Four identical bearings support the gear axes in each servo, so 80,000 are needed a year. Each sits in a blind 4 mm hole, 2 mm deep, in an aluminium housing. Measure from the hole's floor.

- Two of them hold the ends of a hardened 2.00 mm pin that is not driven; the other two carry a gear's 1.99 mm steel pivots at up to 2,500 rpm
- The gear's end face runs against the bearing at 2.2 mm and must not touch the housing
- Pins reach at least 1.8 mm into the bearing
- Stall load: 215 N on the undriven pin, about 70 N on a pivot
- Grease is put in once, for life
- The bearing must stay put without glue
- The shop's smallest reamer is 2 mm

Hardened steel turning in aluminium would wear the hole, so the bearing is a phosphor bronze bush, turned and reamed from bar.

It is 2.2 mm long in a 2 mm seat. The 0.2 mm that stands proud is the thrust face for the gear and holds it off the housing.

The outside is 4.02 mm, a press of 0.02 mm, which needs no glue. Pressing closes the bore by about 0.01 mm, so I ream it to 2.02 mm. That leaves roughly 0.01 mm on the pin and 0.02 mm on the turning pivots, which need the grease film.

Chamfers of 0.2 mm at both ends, inside and out, guide the bush into its seat and the pin into the bush. They also let it go in either way round. On the 1.6 mm of bore left to the pin, 215 N makes 215 / (2 × 1.6) = 67 MPa, and only at stall.

The part in build123d (millimetres):

```python
"""Pin bush."""

from build123d import *

PRESS = 0.02
BUSH_D = 4
BUSH_L = 2.2
BUSH_BORE = 2.02
SMALL_LEAD_IN = 0.2
ON_BASE = (Align.CENTER, Align.CENTER, Align.MIN)


def turned(*profile):
    """A solid of revolution about Z from (diameter, z) corners."""
    with BuildPart() as solid:
        with BuildSketch(Plane.XZ):
            Polygon(*((d / 2, z) for d, z in profile), align=None)
        revolve(axis=Axis.Z)
    return solid.part


def bush_profile():
    outer = BUSH_D + PRESS
    return [(outer - 2 * SMALL_LEAD_IN, 0), (outer, SMALL_LEAD_IN), (outer, BUSH_L - SMALL_LEAD_IN), (outer - 2 * SMALL_LEAD_IN, BUSH_L)]


with BuildPart() as bush:
    add(turned((0, 0), *bush_profile(), (0, BUSH_L)))
    Cylinder(BUSH_BORE / 2, BUSH_L, align=ON_BASE, mode=Mode.SUBTRACT)
    chamfer(bush.edges().filter_by(GeomType.CIRCLE).group_by(SortBy.RADIUS)[0], SMALL_LEAD_IN)

result = bush.part
```
